- Between the two work tables of a busbar machine lies an open channel, with cables and hydraulics below. Cover it against copper chips and dropped screws.
- The channel is 202 mm wide. It runs 425 mm from the bench's end to the wall of a housing.
- Two rails, 60 mm wide with 5 mm walls and edges rounded to 6 mm, run along it, centred 78 mm to each side of its middle. They end 60 mm before the bench's end, where a cross tube of the same height supports two thirds of the width. Their tops lie 15 mm below the table tops.
- The cover must stay below the tables, since bar slides across them.
- It must come out from above for service, with tables and housing in place.
- Load: a hand leaning on it between the rails with 300 N, spread over 100 mm of its length.
- 200 a year, in a workshop with copper dust.

A flat sheet on the two rails is enough here, with a plug in its lifting hole. It is 2 mm DC01, cut by laser and powder coated.

- **424 x 200 mm.** This leaves 1 mm to each table and to the housing, so it drops in easily and few chips pass.
- **2 mm thick.** It spans 108 mm between the flats of the rails, whose edges are rounded. A 300 N hand gives 300 x 108 / 4 = 8,100 N mm, and over 100 mm of sheet that is 122 MPa. A 1 mm sheet would see four times as much and stay bent. The top lies 13 mm below the tables, out of the bar's way.
- **Four 5.5 mm holes** stand over the rails' centre lines, 156 mm apart across and 280 mm along. M5 button screws go straight into the rails' walls.
- **A 10 mm hole in the middle, with a plug.** The 1 mm gaps along the tables are too narrow for fingers. With the screws out, the sheet is lifted by a hook through this hole. Left open over the cables, it would let chips through, and even an M5 button screw, whose head is 9.5 mm wide. So a push-in nylon plug for a 10 mm hole in 2 mm sheet closes it. The plug is fitted after coating, and prised out from above only to lift the sheet. Its flat head, some 2 mm high, stays well below the table tops.

The model, in FreeCAD:

```python
"""Middle strip."""

import FreeCAD as App
import Part
from FreeCAD import Vector

CLEARANCE = {3: 3.4, 4: 4.5, 5: 5.5, 6: 6.6, 8: 9, 10: 11, 12: 13.5, 16: 17.5}
BENCH_H = 850
BEND_Y = 578  # middle of the channel
INNER_RAIL_Y = [BEND_Y - 78, BEND_Y + 78]
HOUSING_X = (-915, -425)
HOUSING_W = 200
STRIP_T, STRIP_HOLE = 2, 10  # the strip between the tables is hooked out by its hole, which a push-in plug closes in use
SCREW_D, SCREW_LENGTH = 5, 12
STRIP_SCREWS = [Vector(x, y, BENCH_H + STRIP_T) for x in (-100, -380) for y in INNER_RAIL_Y]


def cleared(screws, d, length, frame):
    """Clearance holes."""
    return [Part.makeCylinder(CLEARANCE[d] / 2, length, place + frame, Vector(0, 0, -1)) for place in screws]


strip = Part.makeBox(-(HOUSING_X[1] + 1), HOUSING_W, STRIP_T, Vector(HOUSING_X[1] + 1, -HOUSING_W / 2, 0))
holes = [Part.makeCylinder(STRIP_HOLE / 2, STRIP_T, Vector(HOUSING_X[1] / 2, 0, 0))]
holes += cleared(STRIP_SCREWS, SCREW_D, SCREW_LENGTH, Vector(0, -BEND_Y, -BENCH_H))
strip = strip.cut(holes)

result = strip
Part.show(result)
```
